- Left half of a drone's tail; the right half meets it at Y 0. Datum: frame centre, Z from floor.
- Mounts on a 5 mm post at (-73.3, 11.5) between plate faces at Z 9 and 39. The upper plate, 2 mm thick, ends at X -73.3 within Y 5.4 and at X -77 from Y 9.6 outward. A panel claw needs the post bare from Z 23 to 29.5.
- Holds half an XT60 socket: centre X -87.2, flange top Z 45.5, flange 2.2 mm thick, M2 screw at Y 10.2. Plugging pushes 50 N down, shared by both halves.
- Three 5 mm antenna stems: one on the seam, one each side, leaning back.
- A receiver drawer enters from behind, up to Y 8.85, Z 10.9 to 20.1, as far as X -78. Its upper corners are cut away beyond Y 6.7 and above Z 18.3. Its barb, 5 mm wide, drops at X -101.3.
- A GPS bracket's ear lies against Y 10.5, with an M2 screw at X -104.6, Z 32, and must not tip. Its front edge runs from X -101.6 at Z 20.7 to X -101.8 at Z 39.5.
- The GPS lead enters at the seam.
- 5,000 a year.

So many seats in one place call for a moulding; I use ABS with 1.4 mm walls.

The socket overhangs the post by 13.9 mm. Half the push, 25 N, therefore tips the seat with 348 N mm. Two bosses, at Z 9.2 to 18 and 31 to 38.85, resist it with 348 / 21.3 = 16 N each and leave the post bare between. Their six-sided bores are 4.92 mm across, so they grip without splitting. Small lands reach both plates, with 0.04 mm of squeeze.

Two 1.6 mm pins align the halves. The seam antenna socket is moulded as a half bore; the outer one is drilled afterwards, because its 12-degree rake would need another slide. A solid block round the bores would be 8.3 mm thick, six times the wall; it would sink and might hide voids where the drill runs. It is therefore cored from the seam side into a floor and two plates across the bores, each 1.4 mm thick, with 1.2 mm gaps between them. Gaps of 1.6 mm would bring the upper plate within 0.3 mm of the sloping rear wall, too little for the mould's steel. The outer bore is still drilled, through the plates, and needs no slide. They grip a stem over 2.8 mm instead of 7.5, so its hold must be tried on the first mouldings. Each bore narrows to 4.9 mm to grip the stem, and a floor stops it.

A buttress bears on the GPS ear above and below its screw, which runs in a heat-set insert. The drawer gets a ceiling, a rail and a window for its barb.

The part in CadQuery (millimetres):

```python
"""Left tail seat."""

import math
import cadquery as cq

PLATE_T = 3
ARM_T = 6
TOP_T = 2
BAY = 21
Z_ARM = 9
Z_MIDDLE = Z_ARM + ARM_T
Z_DECK = Z_MIDDLE + PLATE_T
Z_TOP = Z_DECK + BAY
Z_ROOF = Z_TOP + TOP_T
M2_PILOT = 1.6
DRAFT = 1
WALL = 1.3
LEAD_IN = 0.3
PINCH = 0.04  # a side, by which rigid mouldings are squeezed in their seats
REAR_POST = (-73.3, 11.5)
POST_D = 5
INSERT_D, INSERT_L, INSERT_BOSS = 3, 3, 6  # M2 heat-set inserts
LEDGE_Z = 38.85
CLAW_Z = 23
CLAW_H = 6.5
SEAM, SEAT_WALL, SEAT_Z, SEAT_TOP, SEAT_FRONT, SEAT_BACK, SEAT_NECK = 0.1, 1.4, 9.2, 45.5, -68.6, -104, 10.5
SEAT_PLAN = [(-110, SEAT_NECK), (-101.4, SEAT_NECK), (-101.2, 12.8), (-94, 13), (-92, 15), (-90, 16), (-55, 16)]
SEAT_ROWS = [(SEAM, -73.7, -80, -103.4), (5, -73.7, -80, -102.2), (9.3, -77.4, -80, -101.2), (11.5, -77.4, -80, -101.2), (17, -77.4, -82.5, -101.2)]
SEAT_RIDGE, SEAT_SLOPE = -93, 30
SEAT_REAR = [(-107.3, 35), (-107.3, 30.3), (SEAT_BACK, 27), (SEAT_BACK, SEAT_Z)]
POST_BOSS_R, POST_BOSSES, LAND_FROM, LAND_IN, LAND_OUT = 4.4, ((SEAT_Z, 18), (31, LEDGE_Z)), -77.6, 7.5, 15.8
SEAT_PINS, SEAT_PIN_D, SEAT_PIN_L, SEAT_PIN_BOSS = [(-90, 23), (-71, 12.2)], 1.6, 2.5, 3.6  # across the seam
ANTENNA_X, ANTENNA_RAKE, MIDDLE_ANTENNA, OUTER_ANTENNA, ANTENNA_D = -97.9, 12, (0, 0), (1, 8.2), 5.6
ANTENNA_DEPTH, ANTENNA_ENDS, DRILL_POINT = 9, (-3.8, 4.5), 118
ANTENNA_PLATES = (-10.6, -8, -5.4)  # undersides of the antenna sockets' floor and of the two plates that grip, each as thick as the wall
ANTENNA_STEPS = [(ANTENNA_D, 1.5), (4.9, ANTENNA_DEPTH), (3.4, 0.5 - ANTENNA_PLATES[0])]  # diameter, depth
GPS_PORT = (5, 22, 26.6)  # half width, sill and lintel of the way for the GPS lead with its 6-way JST SH plug
XT_X = -87.2
XT_FLANGE_T = 2.2
XT_SCREW_Y = 10.2
XT_FLANGE = [(5.1, 8.4), (3.3, 10.9), (3.3, 13.7), (-3.3, 13.7), (-3.3, 10.9), (-5.1, 8.4)]
XT_BOSS_Z = 36
SEAT_FLANK, FLANK_Y = [(-101, 18), (-101, 38), (-94, 42), (-87, 42), (-87, 18)], 14.5
PIVOT = (-104.6, 32)
EAR_FRONT = -101.6
EAR_TOP = 39.5
GPS_Z = 20.7
BOX_Z = 10.9
BOX_H = 9.2
KEY_Y, KEY_H = 7, 1.8  # rails in the upper corners let the box in one way up only
LATCH_X = -101.3
LATCH_W = 5
BOX_PLAY = 0.3


def side(y):
    """The upright plane at y; a sketch on it reads (x, z), and its normal points to -Y."""
    return cq.Workplane("XZ", origin=(0, y, 0))


def level(z):
    return cq.Workplane("XY", origin=(0, 0, z))


def span(u0, u1, v0, v1):
    return [(u0, v0), (u1, v0), (u1, v1), (u0, v1)]


def inset(points, by):
    """The outline with every side moved inward."""
    corners = [cq.Vector(x, y, 0) for x, y in points]
    ways = [(b - a).normalized() for a, b in zip(corners, corners[1:] + corners[:1])]
    turn = math.copysign(1, sum(a.cross(b).z for a, b in zip(corners, corners[1:] + corners[:1])))
    normals = [cq.Vector(-way.y, way.x, 0) * turn for way in ways]
    moved = [c + (m + n) * (by / (1 + m.dot(n))) for c, m, n in zip(corners, normals[-1:] + normals, normals)]
    return [(q.x, q.y) for q in moved]


def prism(points, z, height):
    """An upright prism from the level z."""
    return level(z).polyline(points).close().extrude(height)


def slope(depth, draft=DRAFT):
    return abs(depth) * math.tan(math.radians(draft))


def upright(points, y):
    """The (x, z) points in the upright plane at y."""
    return [cq.Vector(x, y, z) for x, z in points]


def drafted(points, y, depth, angle=DRAFT):
    """A prism from the upright plane at y whose sides lean in by the angle; a negative angle makes it widen."""
    near = upright(points, y)
    far = upright(inset(points, slope(depth, angle)), y - depth)
    sides = [[near[i - 1], near[i], far[i], far[i - 1]] for i in range(len(points))]
    faces = [cq.Face.makeFromWires(cq.Wire.makePolygon(loop, close=True)) for loop in (near, far, *sides)]
    return cq.Workplane(obj=cq.Solid.makeSolid(cq.Shell.makeShell(faces)))


def hexagon(across, z, at):
    """A hexagon of that width across its flats, with a corner on +X."""
    return cq.Workplane("XY", origin=(*at, z)).polygon(6, across / math.cos(math.radians(30)))


def cone(at, d, way, depth, draft=DRAFT):
    """A drafted round boss or hole that narrows along its way."""
    return cq.Workplane(obj=cq.Solid.makeCone(d / 2, d / 2 - slope(depth, draft), depth, cq.Vector(at), cq.Vector(way)))


def pin(at, d, y, depth):
    """A round pin from the upright plane at y, with a lead-in at its tip."""
    return side(y).moveTo(*at).circle(d / 2).extrude(depth).faces("<Y").edges().chamfer(LEAD_IN)


def wall_plan(points, wall=0):
    """The plan of a side shell, from the centre plane out to its face, or to the inside of its wall."""
    (x0, y0), (x1, y1) = points[0], points[-1]
    lead, tail = [(p[0] + way * 5, p[1] + way * 5 * (q[1] - p[1]) / (q[0] - p[0])) for p, q, way in ((points[0], points[1], -1), (points[-1], points[-2], 1))]
    return inset([(x0 - 5, -5), lead, *points[1:-1], tail, (x1 + 5, -5)], wall)


def rib(plan, z, thick, r):
    """A flat rib of that plan, its second corner rounded, that stands inward from a side wall, thinning as it goes."""
    root, tip = max(p[1] for p in plan), min(p[1] for p in plan) - 0.5
    lean = slope(root - tip, 0.6)
    corner = cq.selectors.NearestToPointSelector((*plan[1], z + thick / 2))
    profile = [(root, z), (root, z + thick), (tip, z + thick - lean), (tip, z + lean)]
    return (
        prism(plan, z, thick)
        .edges(corner)
        .fillet(r)
        .intersect(cq.Workplane("YZ").polyline(profile).close().extrude(150, both=True))
    )


def on_slope(x):
    """The point of the tail's rear slope at x."""
    return x, SEAT_TOP - slope(SEAT_RIDGE - x, SEAT_SLOPE)


RAKE_COS, RAKE_SIN = math.cos(math.radians(ANTENNA_RAKE)), math.sin(math.radians(ANTENNA_RAKE))
ANTENNA_PLANE = cq.Plane(origin=(ANTENNA_X, 0, on_slope(ANTENNA_X)[1]), xDir=(RAKE_COS, 0, RAKE_SIN), normal=(-RAKE_SIN, 0, RAKE_COS))
EAR_FACE = [(EAR_FRONT - slope(EAR_TOP - GPS_Z, 0.6), EAR_TOP), (EAR_FRONT, GPS_Z)]


def seat_body(wall):
    """The left tail seat as a solid, or the inside of its wall, open to the front and for the receiver box."""
    front = SEAT_FRONT + 3 * wall
    rows = []
    for y, foot, brow, crease in SEAT_ROWS:
        row = [(front, SEAT_Z), (front, LEDGE_Z), (foot, LEDGE_Z), (brow, SEAT_TOP), on_slope(SEAT_RIDGE), on_slope(crease), *SEAT_REAR]
        rows.append(cq.Wire.makePolygon(upright(inset(row, wall + slope(y - SEAM, 0.6)), y), close=True))
    body = cq.Workplane(obj=cq.Solid.makeLoft(rows, True))
    if wall:
        body = body.union(drafted(span(SEAT_BACK - 1, SEAT_BACK + 4, SEAT_Z + wall, BOX_Z + BOX_H + BOX_PLAY), SEAM, -12, 0.6))
    neck = SEAT_PLAN[2][1] - 0.3
    return (
        body.intersect(prism(wall_plan(SEAT_PLAN, wall), 0, 50))
        .union(drafted(inset(SEAT_FLANK, 1.6 * wall), neck - wall, neck - FLANK_Y, 30))
    )


def seat_room():
    """The hollow of the left tail seat, between its ribs and bosses."""
    ceiling, (x, y), (port_half, port_sill, port_top) = BOX_Z + BOX_H + BOX_PLAY, REAR_POST, GPS_PORT
    plates = [[ANTENNA_PLANE.toWorldCoords((u, 0, w)) for u, w in span(*ANTENNA_ENDS, low, low + SEAT_WALL)] for low in ANTENNA_PLATES]
    room = seat_body(SEAT_WALL)
    for shape, reach in ((span(ANTENNA_X, -77, SEAT_TOP - XT_FLANGE_T - WALL, 47), SEAM),  # floor under the socket's flange
                         (span(XT_X - 2.1, XT_X + 2.1, XT_BOSS_Z, 44), 8.3),  # boss for the socket's screw
                         *[([(p.x, p.z) for p in plate], SEAM) for plate in plates],  # floor and plates of the antenna sockets
                         (span(SEAT_BACK - 2, -80, ceiling, ceiling + 1.2), SEAM),  # ceiling of the receiver box
                         (span(SEAT_BACK - 2, -80.5, ceiling - KEY_H, ceiling + 0.5), KEY_Y),  # its rail
                         (span(SEAT_BACK - 2, -80, 13.5, 14.7), SEAT_NECK - SEAT_WALL),  # its side guide
                         *[(span(u - SEAT_PIN_BOSS / 2, u + SEAT_PIN_BOSS / 2, v - SEAT_PIN_BOSS / 2, v + SEAT_PIN_BOSS / 2), SEAM) for u, v in SEAT_PINS]):
        room = room.cut(drafted(shape, reach, reach - 17, -0.6))
    for low, high in POST_BOSSES:
        plan = [(x - POST_BOSS_R - 0.2, 17), (x - POST_BOSS_R, y - POST_BOSS_R), (SEAT_FRONT + 5, y - POST_BOSS_R), (SEAT_FRONT + 5, 17)]
        room = room.cut(rib(plan, low, high - low, 4))
    room = room.cut(cone((PIVOT[0], SEAT_NECK, PIVOT[1]), INSERT_BOSS + 0.4, (0, -1, 0), INSERT_L + 1))
    # openings for the box's barb, the GPS lead and the main panel's claw
    return (
        room.union(prism(span(LATCH_X - BOX_PLAY, LATCH_X + 4.5, SEAM, LATCH_W / 2 + 0.5), SEAT_Z - 0.5, 3))
        .union(drafted(span(SEAT_BACK - 0.5, SEAT_BACK + 2, port_sill, port_top), SEAM, SEAM - port_half))
        .union(drafted(span(x - POST_BOSS_R - 0.6, SEAT_FRONT + 1, CLAW_Z - 1, CLAW_Z + CLAW_H + 1), y, -5))
    )


def socket_pocket():
    """What is sunk into the tail seat for the XT60 and its screw."""
    floor = SEAT_TOP - XT_FLANGE_T
    return (
        prism([(XT_X + x, y) for x, y in inset(xt_flange(), -0.1)], floor, 25)
        .union(prism(span(XT_X - 4.15, XT_X + 4.15, -8.15, 8.15), floor, -WALL - 0.5))
        .union(level(floor).moveTo(XT_X, XT_SCREW_Y).circle(M2_PILOT / 2).extrude(XT_BOSS_Z - floor - 0.5))
    )


def post_bores():
    """The lower bore for the post, with its lead-in, and the upper one."""
    (_, low), (high, _) = POST_BOSSES
    across = POST_D - 2 * PINCH
    ends = [hexagon(across + 1.2, Z_ARM, REAR_POST).val(), hexagon(across, Z_ARM + 1, REAR_POST).val()]
    lead_in = cq.Workplane(obj=cq.Solid.makeLoft(ends, True))
    lower = hexagon(across, Z_ARM, REAR_POST).extrude(low + 0.5 - Z_ARM).union(lead_in)
    upper = hexagon(across, Z_ROOF, REAR_POST).extrude(high - 0.5 - Z_ROOF)
    return lower, upper


def antenna_socket(at):
    """A raked, stepped bore; each step has a drill point's slope."""
    bore = cq.Workplane(ANTENNA_PLANE)
    for d, depth in ANTENNA_STEPS:
        bore = bore.union(cq.Workplane(ANTENNA_PLANE).workplane(offset=-depth).moveTo(*at).circle(d / 2).extrude(25))
    for d, depth in ANTENNA_STEPS[:-1]:
        bore = bore.union(cone(ANTENNA_PLANE.toWorldCoords((*at, -depth)), d, ANTENNA_PLANE.zDir * -1, 0.6, DRILL_POINT / 2))
    return bore


def tail_seat(pinned):
    """A tail seat on the left side before its outer antenna socket is drilled, with the pins across the seam or with their holes."""
    land = span(LAND_FROM, SEAT_FRONT - 0.2, LAND_IN, LAND_OUT)
    # lands for the two plates, and a buttress that bears the GPS mount's ear above and below its screw
    seat = (
        seat_body(0)
        .cut(seat_room())
        .union(prism(land, Z_ARM, 0.6))
        .union(prism(land, Z_TOP + PINCH, -0.6))
        .union(drafted([*EAR_FACE, (EAR_FRONT + 1, GPS_Z), (EAR_FRONT + 1, EAR_TOP)], SEAT_NECK, -2.2, 0.6))
    )
    for hole in (socket_pocket(), *post_bores(), antenna_socket(MIDDLE_ANTENNA)):
        seat = seat.cut(hole)
    seat = seat.cut(side(SEAT_NECK).moveTo(*PIVOT).circle(INSERT_D / 2).extrude(INSERT_L + 1))
    for at in SEAT_PINS:
        if pinned:
            seat = seat.union(pin(at, SEAT_PIN_D, SEAM, SEAT_PIN_L))
        else:
            seat = seat.cut(side(SEAM).moveTo(*at).circle((SEAT_PIN_D + 0.1) / 2).extrude(-SEAT_PIN_L - 0.5))
    return seat


def xt_flange():
    return [*XT_FLANGE, *[(-x, -y) for x, y in XT_FLANGE]]


pinned = True

result = tail_seat(pinned).cut(antenna_socket(OUTER_ANTENNA))
```
